The last turning member of a hollow robot wrist holds the spray gun's adapter. All depths count back from its front face.

In front, the adapter has a 49.9 mm spigot 5 mm long, six M5 screws on a 91 mm circle that reach 9 mm deep, and a 6 mm dowel 35 mm off centre. Behind, a seal sleeve of 80 mm bore lies from 10 to 18 mm, then a bearing ring of 80 mm bore from 18 to 26. A ring gear follows. It centres on the same 80 mm, its inner floor lies 30.3 mm deep, and six M3 screws on a 53 mm circle draw it forward so that it clamps ring and sleeve. A fixed seal carrier, 122 mm across, ends 11 mm behind the face.

A hose conduit needs a 45 mm way through. The load is 10 kg, 80 mm in front, with up to 60 N m of torque. Thinner is wiped over it daily. 150 a year.

Daily thinner rules out a coating that could wear off, so I turn the flange from stainless 303, which also machines freely.

It is a stepped ring. The 80 mm barrel carries sleeve, bearing and gear on one diameter, so all three share one centre. It ends 30 mm behind the face, 0.3 mm short of the gear's floor. The M3 screws therefore pull against the bearing ring and not against the barrel's end.

The front disc is 99 mm across and 10 mm thick. Its back is the shoulder for the sleeve and stays 1 mm off the fixed seal carrier. The M5 threads go right through the disc, which gives the screws their 9 mm.

The bore is 45 mm, opened to 50 mm for the front 6 mm to take the adapter's spigot. A reamed 6 mm hole sets the adapter's angle, and a small dot on the rim marks the axis's zero.

The part in build123d (millimetres):

```python
"""Tool flange. z = 0 is where the wrist's last two axes cross; z points forward, and the front face lies at z = 68."""

import math
from collections import namedtuple
from types import SimpleNamespace as Sizes
from build123d import *

OBLIQUE = 60
PITCH = {3: 0.5, 4: 0.7, 5: 0.8, 6: 1, 8: 1.25, 10: 1.5, 12: 1.75, 16: 2, 20: 2.5}
CLEAR = {3: 3.4, 4: 4.5, 5: 5.5, 6: 6.6, 8: 9, 10: 11, 12: 13.5, 16: 17.5}
SINK = {3: 6, 4: 7.5, 5: 10, 6: 11, 8: 15, 10: 18, 12: 20, 16: 28}
LEAD_IN = 0.5
Holes = namedtuple("Holes", "kind d depth places")


def facing(way, level=0):
    """The frame of a face that looks along "+X", "-Y" ...; its x is the piece's x, or y on the X faces."""
    k = "XYZ".index(way[1])
    normal = Vector(*(i == k for i in range(3)))
    return Location(Plane(normal * level, x_dir=(0, 1, 0) if k == 0 else (1, 0, 0), z_dir=normal * int(way[0] + "1")))


def spots(way, level, points):
    """Places on such a face, each given by the piece's other two coordinates."""
    k = "XYZ".index(way[1])
    return [Pos(*p[:k], level, *p[k:]) * facing(way) for p in points]


def circle_of(d, count, start=0):
    return [(d / 2 * math.cos(a), d / 2 * math.sin(a)) for a in (math.radians(start + 360 * k / count) for k in range(count))]


def radial(d, z, angles):
    return [Rot(0, 0, a) * Pos(d / 2, 0, z) * Rot(0, 90, 0) for a in angles]


def sunk(size, deep, through, places):
    """Counterbored holes for cap screws."""
    return [Holes("drill", CLEAR[size], through, places), Holes("sink", SINK[size], deep, places)]


def rod(d, z0, z1):
    return Solid.make_cylinder(d / 2, z1 - z0, Plane.XY.offset(z0))


def drill(table):
    """Cuts a table of holes from the part being built."""
    for kind, d, depth, places in table:
        cutters = [Solid.make_cone(0, d / 2, d / 2, Plane.XY.offset(-d / 2))] if kind == "cone" else [rod(d, -depth, 0)]
        if kind == "tap":
            cutters.append(rod(d - PITCH[d], -depth - 2 * PITCH[d], -depth))
        for cutter in cutters:
            add([p * cutter for p in places], mode=Mode.SUBTRACT)


def steps(*sizes):
    """A stepped turned face as (diameter, z) corners, from z, diameter, z, diameter ... z."""
    return [(d, z) for k, d in enumerate(sizes[1::2]) for z in (sizes[2 * k], sizes[2 * k + 2])]


def lathe(outside, inside=(), edge=LEAD_IN):
    """The outside and the bore of a turned piece, with a lead-in on every square outer corner."""
    def eased(line, way):
        out = []
        for k, (d, z) in enumerate(line):
            before = line[k - 1] if k else (d - way * 9, z)
            after = line[k + 1] if k + 1 < len(line) else (d - way * 9, z)
            if before[1] == z and after[0] == d and way * (d - before[0]) > 3 * edge:
                out += [(d - way * 2 * edge, z), (d, z + edge)]
            elif after[1] == z and before[0] == d and way * (d - after[0]) > 3 * edge:
                out += [(d, z - edge), (d - way * 2 * edge, z)]
            else:
                out.append((d, z))
        return out
    return Sizes(outside=eased(list(outside), 1), inside=eased(list(inside), -1))


WRIST_BORE = 45
RACE_Z, INNER_RACE_Z, JOINT_Z = 42, 38, 52  # where the main and the inner bearings begin, and the joint's face
RETAINER_Z = 57
SHIM_T, NIP = 0.5, 0.3
BEND_END, TOOL_END = INNER_RACE_Z + NIP, 34  # end faces of the spigots that carry the wrist's bend and tool bevel gears
FLANGE_Z = 68
FLANGE_D = 99
FLANGE_PILOT = 50
LARGE_SCREWS, SMALL_SCREWS, FLANGE_SCREWS = circle_of(88, 8), circle_of(53, 6), circle_of(91, 6, 30)
CONE, BEVEL_MODULE, BEVEL_FACE, BEVEL_ROOT = math.radians(90 - OBLIQUE / 2), 2.5, 9, 1.15


def on_cone(distance, height):
    """Radius and z of a point that lies so far along the pitch cone and so high above it."""
    return distance * math.sin(CONE) + height * math.cos(CONE), distance * math.cos(CONE) - height * math.sin(CONE)


def bevel_sizes(teeth, back, bore):
    """A ring bevel gear with its apex at the origin. back and bore go on from the toothed head, back as z, diameter, z ..., bore as diameter, z ..."""
    far = BEVEL_MODULE * teeth / 2 / math.sin(CONE)
    toe = 1 - BEVEL_FACE / far
    (r0, z0), (r1, z1), (r2, web) = on_cone(far * toe, BEVEL_MODULE * toe), on_cone(far, BEVEL_MODULE), on_cone(far * toe, -BEVEL_ROOT * BEVEL_MODULE * toe - 0.5)
    return Sizes(teeth=teeth, far=far, toe=toe, web=web, register=bore[2:3], profile=lathe([(2 * r0, z0), *steps(z1, 2 * r1, *back)], [(2 * r0 - 0.8, z0), (2 * r2, web), *steps(web, *bore)], 0.4))


BEND_BEVEL = bevel_sizes(46, (40, 115, RACE_Z), (71, INNER_RACE_Z, 100, RACE_Z))
TOOL_BEVEL = bevel_sizes(32, (29, 66, INNER_RACE_Z - SHIM_T), (WRIST_BORE, TOOL_END - NIP, 60.05, INNER_RACE_Z - SHIM_T))
FLANGE_BEVEL = bevel_sizes(32, (33, 85, RACE_Z), (WRIST_BORE, INNER_RACE_Z - NIP, 80.05, RACE_Z))
for gear, size, seat, back, pattern in ((BEND_BEVEL, 4, 34.5, INNER_RACE_Z, LARGE_SCREWS), (TOOL_BEVEL, 3, 29, TOOL_END - NIP, SMALL_SCREWS), (FLANGE_BEVEL, 3, 32, INNER_RACE_Z, SMALL_SCREWS)):
    gear.holes = sunk(size, seat - gear.web, back - gear.web, spots("-Z", gear.web, pattern))


def zero_mark(d, z, angle):
    """One of the two dots that line up across a wrist joint at its zero."""
    return Holes("drill", 2, 1, radial(d, z, [angle]))


MARKS = Sizes(roll=105, bend=90, tool=0, z=RETAINER_Z - 2.5)
TOOL_FLANGE = lathe(steps(INNER_RACE_Z, 80, RETAINER_Z + 1, FLANGE_D, FLANGE_Z), steps(INNER_RACE_Z, WRIST_BORE, FLANGE_Z - 6, FLANGE_PILOT, FLANGE_Z))
FLANGE_DOWEL = [(-35, 0)]
FLANGE_HOLES = [Holes("tap", 3, 8, spots("-Z", INNER_RACE_Z, SMALL_SCREWS)), Holes("thread", 5, 10, spots("+Z", FLANGE_Z, FLANGE_SCREWS)), Holes("ream", 6, 7, spots("+Z", FLANGE_Z, FLANGE_DOWEL)),
                zero_mark(FLANGE_D, RETAINER_Z + 4, MARKS.tool)]
profile = TOOL_FLANGE
holes = FLANGE_HOLES

bore = profile.inside or [(0, profile.outside[0][1]), (0, profile.outside[-1][1])]
with BuildPart() as piece:
    with BuildSketch(Plane.XZ):
        Polygon(*[(d / 2, z) for d, z in profile.outside + bore[::-1]], align=None)
    revolve(axis=Axis.Z)
    drill(holes)

result = piece.part
```
